- Seat for a small gas jet that blows sideways and turns a satellite about its long axis.
- It stands in a 25 mm hole in a conical hull wall, 4.76 mm thick, with its axis square to the wall.
- The jet's flange is 52 mm across and 6 mm thick. Its face must sit 12 mm above the wall.
- Under the flange are an O-ring groove, 9.3 to 14.7 mm from the axis, and a 16 mm pilot 14 mm long. A thinner tail goes on into the hull.
- Three M4 x 12 screws hold the jet, 20 mm from its axis, at 65°, 180° and 295° from the direction in which its nozzle blows.
- Aim matters: the nozzle must blow along the hull's tangent. Of a satellite's four jets, two blow one way round and two the other.
- Inside is nitrogen at up to 1.2 bar, outside vacuum.
- 16 a year.

Aim decides how this piece is made. A turned boss has no direction of its own, so it can be welded in at any angle. Its three threads are tapped afterwards, in a jig that takes its bearing from the hull's axis. Their spacing of 115°, 115° and 130° lets the jet fit one way only, so the jig is turned by 180° for the two jets that blow the other way round.

The boss is 6061-T6 bar. A 24.9 mm shank reaches 10 mm into the hole and centres it. A 52 mm head, as wide as the jet's flange, lies on the wall and gives the weld a full edge. The 16.1 mm bore guides the pilot.

The top face stays plain for the O-ring, and the threads lie outside the seal. They are blind: the drill goes 9.6 mm into a 12 mm head. Loads are slight, since the gas pushes on the seal's area with only about 80 N.

CAD program (CadQuery, mm):

```python
"""Jet boss."""

import math

import cadquery as cq

PITCH = {3: 0.5, 4: 0.7, 5: 0.8, 6: 1.0, 8: 1.25, 10: 1.5, 16: 2.0}
UNION_D = 25
YAW_SEAT, YAW_FLANGE, YAW_PILOT, YAW_BOLTS = 12, (52, 6), 16, (20, (65, 180, 295))  # uneven screws, tapped on the welded hull, aim each of them


def blind_threads(part, d, spots, depth, z):
    top = cq.Workplane("XY", origin=(0, 0, z))
    return (
        part.copyWorkplane(top)
        .pushPoints(spots)
        .hole(d, depth)
        .pushPoints(spots)
        .hole(round(d - PITCH[d] + 0.01, 1), depth + 3 * PITCH[d])
    )


YAW_SCREWS = [
    (YAW_BOLTS[0] * math.cos(math.radians(at)), YAW_BOLTS[0] * math.sin(math.radians(at)))
    for at in YAW_BOLTS[1]
]

bore, r = YAW_PILOT / 2 + 0.05, YAW_FLANGE[0] / 2
spigot = UNION_D / 2 - 0.05

part = (
    cq.Workplane("XZ")
    .polyline([
        (bore, -10),
        (spigot - 1, -10),
        (spigot, -9),
        (spigot, 0),
        (r, 0),
        (r, YAW_SEAT - 0.5),
        (r - 0.5, YAW_SEAT),
        (bore + 0.5, YAW_SEAT),
        (bore, YAW_SEAT - 0.5),
    ])
    .close()
    .revolve(360, (0, 0, 0), (0, 1, 0))
)

result = blind_threads(part, 4, YAW_SCREWS, 7.5, YAW_SEAT)
```
